This slide carries one jaw of a cassette gripper and moves 12 mm outward. Datum: the gripper's middle at rod height; y outward, x to the front, z up.

- Two fixed 8 mm rods run along y at x ±11. Ball bushes are 15 mm outside and 24 mm long, glued in.
- An opposite slide shares the rods. It is this shape turned half round, with a lug on top for a piston and a spring, and must pass without touching.
- Below, a jaw foot takes a 24 × 10 mm leg at y 33 to 43, ending at z -19.5, with M4 screws at x ±6.
- A rack is screwed to a face at x 28: M3 at y 25.5 and 35, z 0.
- Free room: z -10 to 11, x from -30, and y up to 56 with the jaw open. The leg leaves it through a slot in the guard's floor, x ±13 and y 32 to 56.

The jaw holds 20 N about 114 mm out. Clean, closed space. Sixty a year.

Tilting decides the shape: 20 N at 114 mm tips the jaw, and a short slide would bind. An L-shaped body solves this in the shared room. Its wide part has a bush on each rod, and one arm reaches 15 mm past the middle along the front rod to hold a third.

The two bushes on that rod span 58 mm over their ends, with centres 34 mm apart. The moment of about 2 Nm becomes roughly 60 N on each.

The arm's inner side stops at x 1, so the opposite slide's arm passes with a 2 mm gap. Shut, the arms' ends stay 4 mm off the bodies' straight sides, and their corners 1.35 mm off the 6.5 mm radius in each inside corner.

I mill it from a 6061-T6 block and anodise it. The body is 19 mm high, which leaves 2 mm over and under the 15.03 mm bores. At y 43 its outer face opens to 55, 1 mm inside the wall. The leg is part of the same block, so the jaw's moment meets no joint within the slide.

The model, in FreeCAD:

```python
"""Far slide. The origin lies 55 above the brief's datum, so the rods are at z -55; the axes point the same way."""

import math

import FreeCAD as App
import Part
from FreeCAD import Vector

PITCH = {3: 0.5, 4: 0.7, 5: 0.8, 6: 1, 8: 1.25, 10: 1.5, 12: 1.75}
INSIDE_R = 3.5  # the leg's corners, to suit the foot's pocket, which a 6 mm cutter mills
ROD_X = 11
ROD_Z = -55
BALL_BUSH_D = 15
GLUE = 0.03
SLIDE_L, SLIDE_H = 56, 19
SLIDE_IN, SLIDE_LEG, SLIDE_OUT = 19, 33, 43  # from the middle, with the jaws shut
SLIDE_REACH, SLIDE_GAP, SLIDE_R = 15, 1, 6.5  # each reaches past the middle along one rod, and is guided over 58
LEG_L, LEG_END, LEG_SCREWS = 24, -74.5, [(x, (SLIDE_LEG + SLIDE_OUT) / 2) for x in (-6, 6)]  # each slide's leg passes the guard's floor and stands in its foot
RACK_SCREWS = (25.5, 35)
X, Y, Z = Vector(1, 0, 0), Vector(0, 1, 0), Vector(0, 0, 1)


def drill(piece, points, normal, d, depth):
    """Holes that start at points, in a face that looks along normal."""
    return piece.cut([Part.makeCylinder(d / 2, depth, point, normal * -1) for point in points])


def tap(piece, points, normal, d, depth):
    """A blind thread, with three pitches of tapping drill under it."""
    piece = drill(piece, points, normal, d, depth)
    return drill(piece, points, normal, d - PITCH[d], depth + 3 * PITCH[d])


SLIDE_TOP = ROD_Z + SLIDE_H / 2


def make_far_slide():
    """Rides on three ball bushes, with its leg in the jaw's foot."""
    bottom = SLIDE_TOP - SLIDE_H

    # the outline, with its inner corner rounded
    cx, cy = SLIDE_GAP - SLIDE_R, SLIDE_IN - SLIDE_R
    corners = [
        Vector(SLIDE_GAP, cy, bottom),
        Vector(SLIDE_GAP, -SLIDE_REACH, bottom),
        Vector(SLIDE_L / 2, -SLIDE_REACH, bottom),
        Vector(SLIDE_L / 2, SLIDE_OUT, bottom),
        Vector(-SLIDE_L / 2, SLIDE_OUT, bottom),
        Vector(-SLIDE_L / 2, SLIDE_IN, bottom),
        Vector(cx, SLIDE_IN, bottom),
    ]
    middle = Vector(cx + SLIDE_R * math.sqrt(0.5), cy + SLIDE_R * math.sqrt(0.5), bottom)
    crook = Part.Arc(corners[-1], middle, corners[0]).toShape()
    outline = Part.Wire(Part.makePolygon(corners).Edges + [crook])
    piece = Part.Face(outline).extrude(Vector(0, 0, SLIDE_H))

    leg = Part.makeBox(LEG_L, SLIDE_OUT - SLIDE_LEG, bottom - LEG_END, Vector(-LEG_L / 2, SLIDE_LEG, LEG_END))
    leg = leg.makeFillet(INSIDE_R, [e for e in leg.Edges if e.BoundBox.ZLength > 1])
    piece = piece.fuse(leg).removeSplitter()

    piece = drill(piece, [Vector(x, SLIDE_OUT, ROD_Z) for x in (-ROD_X, ROD_X)], Y, BALL_BUSH_D + GLUE, SLIDE_OUT + SLIDE_REACH)
    piece = tap(piece, [Vector(SLIDE_L / 2, y, ROD_Z) for y in RACK_SCREWS], X, 3, 6)
    piece = tap(piece, [Vector(x, y, LEG_END) for x, y in LEG_SCREWS], Z * -1, 4, 9.5)
    return piece


result = make_far_slide()
Part.show(result)
```
